This is the lower cover of a rescue drone's centre frame. It keeps rain and dust from the wiring and carries no flight load. 80 are needed a year.

Heights count from the underside of the frame's lower plate; +y is aft.

- The upper rim, at 74 mm, meets a canopy: flanks at x = ±193, end arcs through y = -172 and 192, corners of 30 mm radius. The plate's edge lies 12 mm inside that outline.
- Six arms of 50 mm diameter leave at 60 degree steps, axes at 34 mm. They are laid in from above, each in a foam seal for a 60 mm opening.
- M3 threads in the plate at (±112, ±126).
- Under the plate, nuts reach out to 156 mm radius and 40 mm leg sockets stand at (±155, ±90).
- Two side lugs under the cover stand off the plate on 10 mm bushes at (±166, -50) and (±171, -30). From below, M5 screws enter the frame's spacers at (±166, 50), and two antennas with M6 necks are fixed at (±170, 34).
- A camera unit needs a window 106 mm wide in the nose, from 18 to 67 mm.
- Four battery leads, a data cable and a button pass the tail.

A tub about 386 x 364 mm at 80 a year suits vacuum forming: one simple mould, then a router for the openings. ABS forms well and is tough enough for a cover. I start from 3 mm sheet and count on 2.3 mm after stretching. That is a mean, and it takes a male mould, over which the sheet outside the rim stretches too: forming adds about 0.09 m² of surface, so the clamp frame must be about 600 x 500 mm (3 x 0.30 / 0.39 = 2.3 mm). The floor touches the mould first and stays thicker; the walls come out thinner, most of all at the rim's corners. Held close round the rim, or drawn into a hollow mould, the sheet would average only 1.7 mm.

The walls lean 3 degrees so that the part leaves the mould. Over 74 mm this costs 3.9 mm, and with the wall 6.2 mm, so the plate's edge keeps 5.8 mm at the floor. That leaves room for the 5 mm inner radius there.

The arms come from above, so their openings are U-shaped notches that run out through the rim. The floor lies against the underside of the plate on four M3 screws. Its middle is cut out to 158 mm radius, which frees all the nuts, and 47 mm holes clear the leg sockets. Four 11 mm holes let the side lugs' bushes through to the plate, two of 5.5 mm take the spacers' M5 screws, which hold the floor too, and two of 6.4 mm take the antennas. In the tail are four 14 mm holes for lead grommets, one of 12.5 mm for the button and one of 8 mm for the data cable.

The model, in CadQuery:

```python
"""Body shell. The underside of the frame's lower plate lies at z = 742."""

import math
import cadquery as cq

ARM_Z = 776
ARMS = (0, 60, 120, 180, 240, 300)
CLEAR = {3: 3.4, 4: 4.5, 5: 5.5, 6: 6.6}
BODY_X = 193
NOSE_Y, NOSE_CORNER_Y = -172, -108
TAIL_Y, TAIL_CORNER_Y = 192, 108
CORNER_R = 30
SHELL_T = 2.3
FLOOR_Z, SEAM_Z = 742, 816
SHELL_DRAFT, SHELL_FILLET = 3, 5
FLOOR_OPENING_R, LEG_OPENING_R = 158, 23.5
SHELL_SCREWS = [(x, y) for x in (112, -112) for y in (-126, 126)]
NOTCH_W = 60
WINDOW_W, WINDOW_Z0, WINDOW_Z1 = 106, 760, 809
GROMMET_X, GROMMET_D, BUTTON_D, BUTTON_Z = 22, 14, 12.5, 778  # in the tail
DATA_GROMMET_D, DATA_Z = 8, 797
ANTENNAS, ANTENNA_D = [(x, 34) for x in (170, -170)], 6.4  # under the floor, where they see the ground
SPACER_X = 166
SPACER_Y = 50
SIDE_SPACERS = [(x, y) for x in (SPACER_X, -SPACER_X) for y in (-SPACER_Y, SPACER_Y)]
SIDE_LUG_SCREW = (171, -30)
BUSH_D = 10
BUS_T = 6
BUS_ZS = (755, 778)
SKID_X = 403
SKID_Z = 22
LEG_Y = 90
LEG_LEAN = 19
LEAN = math.radians(LEG_LEAN)
LEG_REACH = (FLOOR_Z - SKID_Z) / math.cos(LEAN)
LEG_TOPS = [(s * (SKID_X - LEG_REACH * math.sin(LEAN)), s * y) for s in (1, -1) for y in (LEG_Y, -LEG_Y)]
SLOPE = math.tan(math.radians(SHELL_DRAFT))

SIDE_LUG_SCREWS = [(s * SIDE_LUG_SCREW[0], SIDE_LUG_SCREW[1]) for s in (1, -1)]
LUG_BUSHES, REAR_SPACERS = SIDE_SPACERS[0::2] + SIDE_LUG_SCREWS, SIDE_SPACERS[1::2]


def end_arc(side):
    """Centre (its y) and radius of the tail (1) or the nose (-1)."""
    end, corner = (TAIL_Y, TAIL_CORNER_Y) if side > 0 else (NOSE_Y, NOSE_CORNER_Y)
    radius = (BODY_X**2 + (end - corner) ** 2) / (2 * abs(end - corner))
    return end - side * radius, radius


def plan(inset, z):
    """The body seen from above: straight flanks between a nose arc and a tail arc."""
    half = BODY_X - inset
    nose_centre, nose_r = end_arc(-1)
    tail_centre, tail_r = end_arc(1)
    nose_corner = nose_centre - math.sqrt((nose_r - inset) ** 2 - half**2)
    tail_corner = tail_centre + math.sqrt((tail_r - inset) ** 2 - half**2)
    rim = (
        cq.Workplane("XY", origin=(0, 0, z))
        .moveTo(-half, nose_corner)
        .threePointArc((0, NOSE_Y + inset), (half, nose_corner))
        .lineTo(half, tail_corner)
        .threePointArc((0, TAIL_Y - inset), (-half, tail_corner))
        .close()
        .val()
    )
    return rim.fillet2D(CORNER_R - inset, rim.Vertices())


def wall_at(angle):
    """Where the arm at that angle leaves the shell: the normal points out of the wall, the origin lies on the arm's axis."""
    way_x, way_y = math.cos(math.radians(angle)), math.sin(math.radians(angle))
    if angle % 180 == 0:
        reach, heading = BODY_X, math.radians(angle)
    else:
        centre, radius = end_arc(math.copysign(1, way_y))
        along = way_y * centre
        reach = along + math.sqrt(along**2 - centre**2 + radius**2)
        heading = math.atan2(reach * way_y - centre, reach * way_x)
    return cq.Plane(
        origin=(reach * way_x, reach * way_y, ARM_Z),
        xDir=(-math.sin(heading), math.cos(heading), 0),
        normal=(math.cos(heading), math.sin(heading), 0),
    )


def tail_at(x, z):
    """A place on the outside of the tail wall, square to it."""
    centre, radius = end_arc(1)
    radius -= (SEAM_Z - z) * SLOPE
    y = math.sqrt(radius**2 - x**2)
    return cq.Plane(origin=(x, centre + y, z), normal=(x / radius, y / radius, -SLOPE))


GROMMETS = [tail_at(x, z + BUS_T + 6) for z in BUS_ZS for x in (GROMMET_X, -GROMMET_X)]


def tub(wall, top=SEAM_Z):
    """The shell's outside, or with wall its inside."""
    bottom = FLOOR_Z - SHELL_T + wall
    rims = [plan(wall + (SEAM_Z - z) * SLOPE, z) for z in (bottom, top)]
    body = cq.Workplane(obj=cq.Solid.makeLoft(rims, True))
    return body.faces("<Z").edges().fillet(SHELL_FILLET + SHELL_T - wall)


def notch(place, top, width=NOTCH_W):
    """The U that an arm lies in, round about the place's origin."""
    half = width / 2
    return (
        cq.Workplane(place)
        .moveTo(-half, top)
        .lineTo(-half, 0)
        .threePointArc((0, -half), (half, 0))
        .lineTo(half, top)
        .close()
        .extrude(15, both=True)
    )


def window():
    """The arched opening in the nose."""
    half, low, high = WINDOW_W / 2, WINDOW_Z0, WINDOW_Z1
    return (
        cq.Workplane("XZ", origin=(0, NOSE_Y, 0))
        .polyline([(-half, low), (half, low), (half, high - 24), (half - 22, high), (22 - half, high), (-half, high - 24)])
        .close()
        .extrude(15, both=True)
        .edges("|Y and (not <Z)")
        .fillet(24)
        .edges("|Y and <Z")
        .fillet(10)
    )


outside, inside = tub(0), tub(SHELL_T, SEAM_Z + 2)
shell = outside.cut(inside)
for angle in ARMS:
    shell = shell.cut(notch(wall_at(angle), 50))
shell = shell.cut(window())

for spots, radius in (
    ([(0, 0)], FLOOR_OPENING_R),
    (LEG_TOPS, LEG_OPENING_R),
    (LUG_BUSHES, BUSH_D / 2 + 0.5),
    (REAR_SPACERS, CLEAR[5] / 2),
    (SHELL_SCREWS, CLEAR[3] / 2),
    (ANTENNAS, ANTENNA_D / 2),
):
    shell = shell.cut(
        cq.Workplane("XY", origin=(0, 0, FLOOR_Z)).pushPoints(spots).circle(radius).extrude(4, both=True)
    )

tail_holes = [(place, GROMMET_D) for place in GROMMETS]
tail_holes += [(tail_at(0, BUTTON_Z), BUTTON_D), (tail_at(0, DATA_Z), DATA_GROMMET_D)]
for place, diameter in tail_holes:
    shell = shell.cut(cq.Workplane(place).circle(diameter / 2).extrude(-6))

result = shell
```
